Two of a racing quadcopter's four rotors turn clockwise, seen from above, and this is their propeller. It's a wearing part that often strikes gates, so it should bend before it breaks.

- It lifts 9 N at 23,000 rpm, on no more than about 0.1 N m.
- It's a five-inch propeller, and its tips stay within 65 mm of the axis, where the frame begins.
- It sits on a flat face 11 mm across, with an M5 stud standing 15 mm above it. The stud's full thread runs from 6.1 to 13.2 mm above the face, between a plain shank and a tapered tip.
- A lock nut with a 10.6 mm flange clamps it. The nut is 6 mm high and must engage fully.
- The motor turns close below, so nothing may hang lower than the seat.
- Outdoor use, dry.
- 2,000 a year for new craft, plus spares.

Polycarbonate is tough enough to bend in a knock, and a twisted blade at this volume suits injection moulding. Three blades share the lift, 3 N each.

The tips sweep a radius of 63.4 mm. Over the outer blade the twist gives a pitch of about 100 mm a turn: at 56 mm radius the blade rises 3.1 mm over 10.8 mm of width. Where the short bevel at each edge begins, the blades are still 1.1 mm thick measured upright. Square to the sloping face that is about 0.9 mm at the hub and 1.05 mm at the tip, and the blade is thicker between its edges, so the melt fills them. The lowest edge stays just above the seat.

The hub is 13.5 mm across and 7 mm high, so hub and nut use 13 of the stud's 15 mm, and the nut sits wholly on full thread, with 0.2 mm to spare at the top. The bore is 5.1 mm at its middle and opens 1 degree toward both ends for release. Six pockets core the hub out from below between 1.4 mm walls, which avoids a thick lump that would sink. The top 2 mm stays solid under the nut.

The part in build123d (millimetres):

```python
"""Clockwise propeller."""

import math
from build123d import *

HUB_D, HUB_H, HUB_BORE, HUB_DRAFT, BLADES, ROOT_R = 13.5, 7, 5.1, 1, 3, 0.4
BLADE_EDGE, BLADE_NOSE = 1.1, 0.6  # the blade's upright thickness where the bevel at each edge begins, and the bevel's width
HUB_WALL, HUB_POCKETS = 1.4, 6
BLADE_ROWS = (  # radius; leading and trailing edge across the blade; their heights; thickness
    (4.2, 4.0, -4.0, 5.8, 1.2, 2.2),
    (10, 5.1, -5.3, 6.1, 0.8, 2.0),
    (18, 6.3, -7.0, 6.3, 0.6, 1.7),
    (28, 7.0, -8.0, 6.4, 0.6, 1.5),
    (38, 6.8, -8.0, 6.2, 0.9, 1.4),
    (48, 5.9, -7.2, 5.8, 1.5, 1.35),
    (56, 4.7, -6.1, 5.3, 2.2, 1.3),
    (60.5, 3.7, -5.3, 5.0, 2.6, 1.25),
    (63.2, 2.2, -4.6, 4.6, 2.9, 1.2),
)


def profile(*points):
    """A half section (radius, z) to revolve."""
    with BuildSketch(Plane.XZ) as section:
        with BuildLine():
            Polyline(*points, close=True)
        make_face()
    return section.sketch


def blade_line(row, hand, side):
    """Points across a blade from its trailing to its leading edge: on its curved back (side 1), its flat face (-1) or midway (0)."""
    _, lead, trail, lead_z, trail_z, thickness = row
    lead, trail, points = lead - abs(side) * BLADE_NOSE, trail + abs(side) * BLADE_NOSE, []
    for f in (0, 0.15, 0.35, 0.6, 0.85, 1):
        swell = math.sin(math.pi * f ** 1.3) ** 0.8 if 0 < f < 1 else 0
        half = (BLADE_EDGE + (thickness - BLADE_EDGE) * swell) / 2
        points.append((hand * (trail + f * (lead - trail)), trail_z + f * (lead_z - trail_z) - BLADE_EDGE / 2 + (1 + side) * half))
    return points


hand = -1

with BuildPart() as blade:
    for row in BLADE_ROWS:
        back, middle, face = (blade_line(row, hand, side) for side in (1, 0, -1))
        with BuildSketch(Plane.YZ.offset(row[0])):
            with BuildLine():
                Spline(*back)
                Polyline(back[-1], middle[-1], face[-1], face[0], middle[0], back[0])
            make_face()
    loft()
r, lean = HUB_D / 2, HUB_H / 2 * math.tan(math.radians(HUB_DRAFT))
with BuildPart() as piece:
    revolve(profile((0, 0), (r - lean, 0), (r, HUB_H / 2), (r - lean, HUB_H), (0, HUB_H)), Axis.Z)
    with PolarLocations(0, BLADES):
        add(blade.part)
    fillet(piece.edges().filter_by(GeomType.BSPLINE).filter_by(lambda e: all(math.hypot((e @ t).X, (e @ t).Y) < r + 0.1 for t in (0, 1))), ROOT_R)
    bore = HUB_BORE / 2
    revolve(profile((0, 0), (bore + lean, 0), (bore, HUB_H / 2), (bore + lean, HUB_H), (0, HUB_H)), Axis.Z, mode=Mode.SUBTRACT)
    with BuildSketch() as pockets:  # the hub is cored out from below, between ribs
        Circle(r - HUB_WALL)
        Circle(bore + HUB_WALL, mode=Mode.SUBTRACT)
        with PolarLocations(0, HUB_POCKETS):
            Rectangle(r, HUB_WALL, align=(Align.MIN, Align.CENTER), mode=Mode.SUBTRACT)
        fillet(pockets.vertices(), 0.4)
    extrude(amount=HUB_H - 2, taper=HUB_DRAFT, mode=Mode.SUBTRACT)
    fillet(piece.faces().filter_by(Plane.XY).group_by(Axis.Z)[1].edges(), ROOT_R - 0.15)

result = piece.part
```
